Design the jaw that presses on the side of a phone; each clamp has two, facing each other. Datum: pinion axis at the clamp's rear plate, x forward, z up, mm. Describe the right-hand one, at −y.

- Phones 65 to 85 wide, back at x 10, front at x 20.5, front edges rounded to 3.2; a 1 mm rubber pad goes between. The phone may lean forward 45°.
- Guides: channels along y through a body 44 wide, x 1.4 to 5.5, at z 6.1 to 11.8 and −17.8 to −13.4. The body has the same channels half a turn round.
- Pinion: module 0.8, 18 teeth, x 0.3 to 5.2; it keeps the two jaws centred.
- A fixed 2 mm pin at (y −4, z −17) must end the travel.
- A rubber band, 2.6 high with its middle at z −22, pulls inward from below with up to 7 N.

Twenty a year.

Because the channels repeat half a turn round, one part serves both sides and only one file is printed. It is solid PETG, lying on its arms, in fine layers for the rack.

Two arms, 3.5 mm thick, reach 21 mm past the middle with a 76 mm phone, so the jaw stays square in its guides. The upper one has nine rack gaps on its lower edge. The lower one has a notch 13 mm long; round the 2 mm pin that gives 11 mm of travel, for phones from 64 to 86 mm.

The grip acts 12 mm in front of the arms: 7 N × 12 mm over the racked and notched sections, about 11 mm³, is 8 MPa. The band also pulls 19 mm below the plate's middle, which bends the arms up and down: 7 N × 19 mm adds 21 MPa even if the racked arm, much the stiffer, takes it all on its 6.4 mm³. Together that is 29 MPa, and PETG yields at about 45.

The plate is 3 mm thick and 29 mm high. Its front lip slopes in at 45° and stands 3.8 mm off the face, 2.8 mm past the pad, so a phone that leans forward is held. A hooked peg below takes the band. The outer edges are bevelled, and a fine groove marks where the lip begins.

The model, in CadQuery:

```python
"""Jaw. The right jaw, about the pinion's axis, with x = 0 lying 39.5 behind the brief's datum; the left one is the same, turned half round."""

import math
import cadquery as cq

SLIDE = 0.3  # between prints that slide
LEAD_IN = 0.5
BODY_HALF_H = 20.5
ARM_X, ARM_T = 41.2, 3.5
ARM_TIP = 21  # past the middle
RACK_ARM_TOP, GUIDE_ARM = 11.5, (-17.5, -13.7)
PINION_MODULE = 0.8
PINION_TEETH = 18
PITCH_R = PINION_MODULE * PINION_TEETH / 2
RACK_GAPS = 9
JAW_T, JAW_FRONT, JAW_LIP, JAW_LAND, JAW_CORNER, JAW_EDGE = 3, 63, 3.8, 1.4, 2.5, 1.2
JAW_BEVEL, JAW_SEAM = 0.8, (0.4, 0.2)  # its broken outer edges, and the line where its lip begins: width, depth
JAW_OPEN, JAW_SHUT = 5, 6  # for phones 65 to 85 wide, with 1 to spare each way
JAW_PAD_T = 1
STOP_PIN_D = 2
STOP_PIN_Y = -4
STOP_PIN_Z = -17
PEG_W, PEG_L, PEG_HOOK = 3, 4.5, 1.5
PHONE_W = 76
JAW_Y = PHONE_W / 2 + JAW_PAD_T


def block(x0, x1, y0, y1, z0, z1):
    """A box between limits."""
    return cq.Workplane("XY").box(x1 - x0, y1 - y0, z1 - z0, centered=False).translate((x0, y0, z0))


def peg(y, z, hook):
    """A peg for an elastic band: it hangs from z, and hooks toward hook."""
    side, tip = hook * PEG_W / 2, hook * (PEG_W / 2 + PEG_HOOK - LEAD_IN)
    bottom = -BODY_HALF_H - PEG_L
    return (
        cq.Workplane("YZ", origin=(ARM_X, 0, 0))
        .polyline([
            (y - side, z),
            (y - side, bottom),
            (y + tip, bottom),
            (y + tip, bottom + PEG_HOOK),
            (y + side, bottom + PEG_HOOK),
            (y + side, z),
        ])
        .close()
        .extrude(ARM_T)
    )


JAW_PEG_Y = 1 - JAW_Y
ARMS = [(PITCH_R - PINION_MODULE, RACK_ARM_TOP), GUIDE_ARM]

lip = JAW_FRONT - JAW_LAND - JAW_LIP
pitch, flank = math.pi * PINION_MODULE, math.tan(math.radians(20))

jaw = (
    cq.Workplane("XY", origin=(0, 0, GUIDE_ARM[0]))
    .polyline([
        (ARM_X, -JAW_Y - JAW_T),
        (JAW_FRONT, -JAW_Y - JAW_T),
        (JAW_FRONT, JAW_LIP - JAW_Y),
        (lip + JAW_LIP, JAW_LIP - JAW_Y),
        (lip, -JAW_Y),
        (ARM_X, -JAW_Y),
    ])
    .close()
    .extrude(RACK_ARM_TOP - GUIDE_ARM[0])
    .edges("|Z and >X")
    .fillet(JAW_EDGE)
)
outline = (
    block(ARM_X, JAW_FRONT + 0.1, -2 * JAW_Y, 0, GUIDE_ARM[0], RACK_ARM_TOP)
    .edges("|Y and >X")
    .fillet(JAW_CORNER)
)
bevels = (
    block(0, JAW_FRONT, -JAW_Y - JAW_T, 0, GUIDE_ARM[0], RACK_ARM_TOP)
    .edges("|X and <Y")
    .chamfer(JAW_BEVEL)
)
seam = block(lip - JAW_SEAM[0], lip, -JAW_Y - JAW_T, JAW_SEAM[1] - JAW_Y - JAW_T, GUIDE_ARM[0], RACK_ARM_TOP)
jaw = jaw.intersect(outline).intersect(bevels).cut(seam)

for low, high in ARMS:
    arm = block(ARM_X, ARM_X + ARM_T, -JAW_Y, ARM_TIP, low, high).edges("|X and >Y").chamfer(LEAD_IN)
    jaw = jaw.union(arm)
jaw = jaw.union(peg(JAW_PEG_Y, GUIDE_ARM[0], -1))

# the rack
deep, gap = 1.25 * PINION_MODULE, pitch / 4
tooth_gap = (
    cq.Workplane("XY")
    .polyline([
        (-gap - deep * flank, -deep),
        (gap + deep * flank, -deep),
        (gap - deep * flank, deep),
        (deep * flank - gap, deep),
    ])
    .close()
    .extrude(ARM_T)
    .val()
)
rack = (
    cq.Workplane("YZ", origin=(ARM_X, 0, PITCH_R))
    .rarray(pitch, 1, RACK_GAPS, 1)
    .eachpoint(lambda loc: tooth_gap.moved(loc), useLocalCoordinates=True)
)
stop_slot = block(
    ARM_X,
    ARM_X + ARM_T,
    STOP_PIN_Y - STOP_PIN_D / 2 - JAW_SHUT,
    STOP_PIN_Y + STOP_PIN_D / 2 + JAW_OPEN,
    GUIDE_ARM[0],
    STOP_PIN_Z + STOP_PIN_D / 2 + SLIDE,
)

result = jaw.cut(rack).cut(stop_slot)
```
